Front plate of a vacuum sensor head; it takes the source's heat and carries the carousel's bearing and the posts of the frame. Datum: plate centre, source-side face z = 0, z up.

- Heat 100 W on the source side; water 2 L/min, up to 4 bar, closed in by a brazed lid of 1.21 mm sheet.
- Water tubes, 6.35 mm outside, 4.55 bore, brazed in upright at (-38, ±18).
- Two posts brazed in at (-41.5, -8) and (-39, 8): spigots 4.96 mm, 3.5 long; feet 9.2 mm, standing at z = 8.5.
- Carousel axis at (6.5, 0). A bearing seat screws in there: M5 × 0.5, reaching 4.3 mm below z = 8.5, with a 19.5 mm rim that should clamp at its edge. Wheel heat enters here.
- Window at (19.5, 22.5) for a silver-plated 304 collar: M22 × 1, head 24 × 2.5, 8.5 long overall, undone at every crystal change.
- Turning holders pass at z = 9.1.
- A cover of 98.1 mm bore slides over the rim.
- Vacuum, 130 °C bake; 200 a year.

The plate has to cool, seal and keep a much-used thread. Copper would cool better but comes soft from the brazing furnace, so I take 304L, milled from plate to 97 × 8.5 mm. Bare, it would gall against the steel collar; the collar's silver prevents that.

The waterway is 5 mm wide and 4 mm high under the lid, which lies in a 10 mm wide recess on a 2.5 mm ledge each side. Its 10 mm bends suit an end mill. Its centre line passes 7 mm from the carousel's axis, where the wheel's heat arrives, and it leaves 5.5 mm of metal beside the window thread.

The tube sockets are 4 mm deep. The plate has only 3.3 mm above the channel, so a 1.2 mm cone stands round each socket and leaves a 0.5 mm land under the tube.

A 13 mm dip, 0.5 deep, round the M5 hole makes the seat clamp on its rim. Poor conduction is the price: the edge beyond the window runs warm.

The part in CadQuery (millimetres):

```python
"""Base."""

import math

import cadquery as cq

EDGE = 0.3
BASE_D, BASE_T = 97, 8.5
AXIS_X = 6.5  # the carousel's axis, set away from the tubes
STATION_R = 26
WINDOW_ANGLE = 60
WINDOW_D = 22
COLLAR_D = 24
COLLAR_T = 2.5
TUBE_BORE = 4.6
SOCKET_D = 6.4
SOCKET_L = 4
TUBE_X = -38
TUBE_Y = 18
TUBE_PLACES = [(TUBE_X, -TUBE_Y), (TUBE_X, TUBE_Y)]
CHANNEL = [TUBE_PLACES[0], (-14, -30), (24, -30), (38, -10), (-11, TUBE_Y), TUBE_PLACES[1]]
CHANNEL_W, CHANNEL_TOP, CHANNEL_R, LID_W, LID_T = 5, 5.2, 10, 10, 1.21
NIPPLE_D, NIPPLE_H = 9.4, 1.2  # the fillet at each tube's foot is cut on the base
NIPPLE_TOP = BASE_T + NIPPLE_H
POSTS = [(-41.5, -8), (-39, 8)]
SPIGOT_D = 5
SPIGOT_DOWN = 3.5
SEAT_THREAD = 5
SEAT_PITCH = 0.5
SEAT_BLIND = (5.1, 5.9)
SEAT_DIP_D = 13
SEAT_DIP = 0.5
AXIS = (AXIS_X, 0)
WINDOW = (
    AXIS_X + STATION_R * math.cos(math.radians(WINDOW_ANGLE)),
    STATION_R * math.sin(math.radians(WINDOW_ANGLE)),
)


def bore(d, z0, z1, places):
    return cq.Workplane("XY", origin=(0, 0, z0)).pushPoints(places).circle(d / 2).extrude(z1 - z0)


def channel(width, height):
    path = cq.Wire.makePolygon([cq.Vector(x, y, 0) for x, y in CHANNEL]).fillet(CHANNEL_R)
    return cq.Workplane("XY").newObject(path.offset2D(width / 2)).toPending().extrude(height)


nipple = cq.Solid.makeCone(NIPPLE_D / 2, NIPPLE_D / 2 - NIPPLE_H, NIPPLE_H, pnt=cq.Vector(0, 0, BASE_T))
nipples = cq.Workplane("XY").pushPoints(TUBE_PLACES).eachpoint(lambda loc: nipple.moved(loc))

base = (
    cq.Workplane("XY")
    .circle(BASE_D / 2)
    .extrude(BASE_T)
    .edges("%CIRCLE")
    .chamfer(EDGE)
    .cut(channel(LID_W, LID_T))
    .cut(channel(CHANNEL_W, CHANNEL_TOP))
    .union(nipples)
    .cut(bore(TUBE_BORE, 0, NIPPLE_TOP, TUBE_PLACES))
    .cut(bore(SOCKET_D, NIPPLE_TOP - SOCKET_L, NIPPLE_TOP, TUBE_PLACES))
    .cut(bore(SPIGOT_D, BASE_T - SPIGOT_DOWN - 0.5, BASE_T, POSTS))
    .cut(bore(SPIGOT_D - 0.2, BASE_T - SPIGOT_DOWN - 1.1, BASE_T, POSTS))
)
for d, depth in zip((SEAT_DIP_D, SEAT_THREAD, SEAT_THREAD - SEAT_PITCH), (SEAT_DIP, *SEAT_BLIND)):
    base = base.cut(bore(d, BASE_T - depth, BASE_T, [AXIS]))
base = base.cut(bore(WINDOW_D, 0, BASE_T, [WINDOW]))
base = base.cut(bore(COLLAR_D + EDGE, 0, COLLAR_T, [WINDOW]))

result = base
```
